An optical sensor looks down at microplates passing under a peeling head, to see whether a seal is left. This part holds it.

- Datum: midway between two M3 screws on a flat steel shoe, on the shoe's top; the screws are 10 apart along y. x points right, y back, z up.
- Under the shoe is a bar 12 wide, centred on x = 0. The two screws hold both bracket and shoe on it, and peeling pushes the shoe up with 40 N at x = -27, y = 22.
- Sensor: M8 x 1 thread, 30 long, 10 g, upright at x = -66, y = 0, its face at z = 17. Two nuts, 13 across flats and 4 high, clamp it.
- Used tape runs sideways from y = 33 on.
- The enclosure's wall is at y = -19 and, left of x = -57, curves back with an inside radius of 80. A tape reel begins at x = 10, y = 19.
- Head and bracket move up and down together. Stray light and occasional wiping.
- Yearly: 150.

Only a 10 g sensor hangs here, so a strip of 2 mm aluminium is ample. The foot also lies between the screws' heads and the shoe, whose 40 N pries about the bar's right edge: 40 x 33 / 6 = 220 N on the two screws together, which is little for M3. I laser-cut it, bend it twice and powder coat it black, which keeps stray reflections down.

The strip is 20 mm wide. That leaves 9 mm to the enclosure in front, 8 mm at the free end, where the wall curves, and 23 mm to the tape behind. A short foot takes the two M3 screws. The upright stands just inboard of the bar, and the arm reaches from there over the middle of the plate.

The arm's underside is 37 mm above the shoe. With the sensor's face at 17 mm, the lower nut has its 4 mm and 16 mm of the body still hang free below it. The 8.5 mm hole lets the sensor slide, so its distance can be set with the nuts. Both bends have an inside radius of one thickness, and the free end is rounded by 8 mm, as hands thread tape close by.

The part in build123d (millimetres):

```python
"""Sensor bracket.

The constants are the machine's coordinates, in which the brief's datum is at (142, 201, 189).
The part's own origin is at x = -10, y = 10, z = 39 from that datum, with the same axes.
"""

from math import radians, tan
from build123d import *

Z = Vector(0, 0, 1)
DOWN = (Align.CENTER, Align.CENTER, Align.MAX)
CUT = Mode.SUBTRACT
SHEET = 2
PLATE = 10
PIVOT_X = 53
PIN_DY = 46
TRACK_X = PIVOT_X + PIN_DY / 2
SIDE_X = 126
PEEL_Z = 186
PEEL_T = 3
BAR_X = SIDE_X + PLATE
BAR_W = 12
SENSOR_X = 132
SENSOR_Y = 201
SENSOR_Z = 228
SENSOR_W = 20
CAP, BUTTON, FLAT, GRUB, TAPPING = "ISO4762", "ISO7380", "ISO10642", "ISO4026", "TAPPING"
PITCH = {3: 0.5, 4: 0.7, 5: 0.8, 6: 1, 8: 1.25}
CLEARANCE = {2.2: 2.9, 2.9: 3.2, 3: 3.4, 4: 4.5, 5: 5.5, 6: 6.6}
CAP_HEAD = {3: 5.5, 4: 7, 5: 8.5, 6: 10}


def at(point, up=Z, across=None):
    return Location(Plane(origin=point, x_dir=across, z_dir=up))


def row(up, *points):
    return [at(point, up) for point in points]


def datum(origin, plane=Plane.XY):
    """The plane through a piece's origin, with the machine's coordinates on it."""
    return Plane(plane.z_dir * origin.position.dot(plane.z_dir) - origin.position, plane.x_dir, plane.z_dir)


def within(origin, places):
    return [origin.inverse() * place for place in places]


def outline(*corners):
    """A face from corners (x, y) or (x, y, radius)."""
    with BuildSketch() as s:
        Polygon(*[c[:2] for c in corners], align=None)
        for x, y, radius in (c for c in corners if len(c) == 3):
            fillet(s.vertices().sort_by_distance((x, y, 0))[0], radius)
    return s.sketch


def folded(t, *path):
    """The section of a bent sheet that lies left of path; a corner may give its inside radius, else that is t."""
    points = [Vector(*p[:2]) for p in path]
    sides = [Z.cross(b - a).normalized() for a, b in zip(points, points[1:])]
    right, left = [path[0]], [tuple(points[0] + sides[0] * t)[:2]]
    for corner, point, a, b in zip(path[1:], points[1:], sides, sides[1:]):
        r, turns_left = (*corner, t)[2], a.cross(b).Z > 0
        right.append((*corner[:2], r + t * turns_left))
        left.append((*tuple(point + (a + b) * (t / (1 + a.dot(b))))[:2], r + t * (not turns_left)))
    return outline(*right, path[-1], tuple(points[-1] + sides[-1] * t)[:2], *reversed(left))


def bore(places, d, depth):
    with Locations(*places):
        Cylinder(d / 2, depth, align=DOWN, mode=CUT)


def drill(places, d, depth):
    bore(places, d, depth)
    with Locations(*[place * Pos(0, 0, -depth) for place in places]):
        Cone(0, d / 2, d / 2 / tan(radians(59)), align=DOWN, mode=CUT)


def tap(places, m, depth):
    """A blind thread, with the tap drill's hole and point below it."""
    bore(places, m, depth)
    drill(places, m - PITCH[m], depth + 3 * PITCH[m])


class Screws:
    """Like screws. Places are where the heads bear, grip is what they pass before their thread, sunk the depth of the counterbore."""
    every = {}

    def __init__(self, name, kind, m, length, grip, places, sunk=0):
        self.name, self.kind, self.m, self.length, self.grip, self.places, self.sunk = name, kind, m, length, grip, places, sunk
        self.bought = f"{kind} {'' if kind == TAPPING else 'M'}{m}x{length}"
        self.names = [f"{name}-{k + 1}" for k in range(len(places))]
        self.every[name] = self

    def seats(self, more=0):
        return [place * Pos(0, 0, -self.grip - more) for place in self.places]

    def clear(self, origin):
        places = within(origin, self.places)
        bore(places, CLEARANCE[self.m], self.grip)
        if self.kind == FLAT:
            top = 1.12 * self.m + self.sunk
            with Locations(*[place * Pos(0, 0, self.sunk) for place in places]):
                Cone(0, top, top, align=DOWN, mode=CUT)
        elif self.sunk:
            bore([place * Pos(0, 0, self.sunk) for place in places], CAP_HEAD[self.m] + 1, self.sunk)

    def thread(self, origin, through=None):
        places, depth = within(origin, self.seats()), self.length - self.grip + 1.5
        if self.kind == TAPPING:
            bore(places, 0.8 * self.m, depth)
        elif through:
            bore(places, self.m, through)
        else:
            tap(places, self.m, depth)

    def copies(self):
        screw = make_screw(self.kind, self.m, self.length)
        return [place * screw for place in self.places]


BRACKET_AT = Pos(SENSOR_X, SENSOR_Y + SENSOR_W / 2, SENSOR_Z)
BRACKET_SCREWS = Screws("Bracket screw", CAP, 3, 12, SHEET + PEEL_T, row(Z, *[(BAR_X + BAR_W / 2, SENSOR_Y + y, PEEL_Z + PEEL_T + SHEET) for y in (-5, 5)]))


def socket(across_flats, top, depth):
    with BuildPart() as p:
        with BuildSketch(Plane.XY.offset(top)):
            RegularPolygon(across_flats / 2, 6, major_radius=False)
        extrude(amount=-depth)
    return p.part


def make_screw(kind, m, length):
    head = {CAP: [(CAP_HEAD.get(m, 0) / 2, 0), (CAP_HEAD.get(m, 0) / 2, m)], GRUB: [], FLAT: [(1.12 * m, 0)],
            BUTTON: [(0.95 * m, 0), (0.87 * m, 0.22 * m), (0.4 * m, 0.55 * m)], TAPPING: [(0.95 * m, 0), (0.95 * m, 0.48 * m), (0.6 * m, 0.83 * m)]}[kind]
    top = head[-1][1] if head else 0
    with BuildPart() as p:
        with BuildSketch(Plane.XZ):
            Polygon((0, -length), (0.38 * m, -length), (m / 2, 0.12 * m - length), (m / 2, -0.62 * m * (kind == FLAT)), *head, (0, top), align=None)
        revolve(axis=Axis.Z)
        add(socket(m * (0.78 if kind == CAP else 0.55), top, 0.4 * m), mode=CUT)
    return p.part


foot = PEEL_Z + PEEL_T + SHEET
with BuildPart() as p:
    with BuildSketch(datum(BRACKET_AT, Plane.XZ)):
        add(folded(SHEET, (BAR_X + BAR_W, foot), (SENSOR_X, foot), (SENSOR_X, SENSOR_Z), (TRACK_X - SENSOR_W / 2, SENSOR_Z)))
    extrude(amount=SENSOR_W)
    fillet(p.edges().filter_by(Axis.Z).group_by(Axis.X)[0], 8)
    bore(within(BRACKET_AT, [Pos(TRACK_X, SENSOR_Y, SENSOR_Z)]), 8.5, SHEET)
    BRACKET_SCREWS.clear(BRACKET_AT)

result = p.part
```
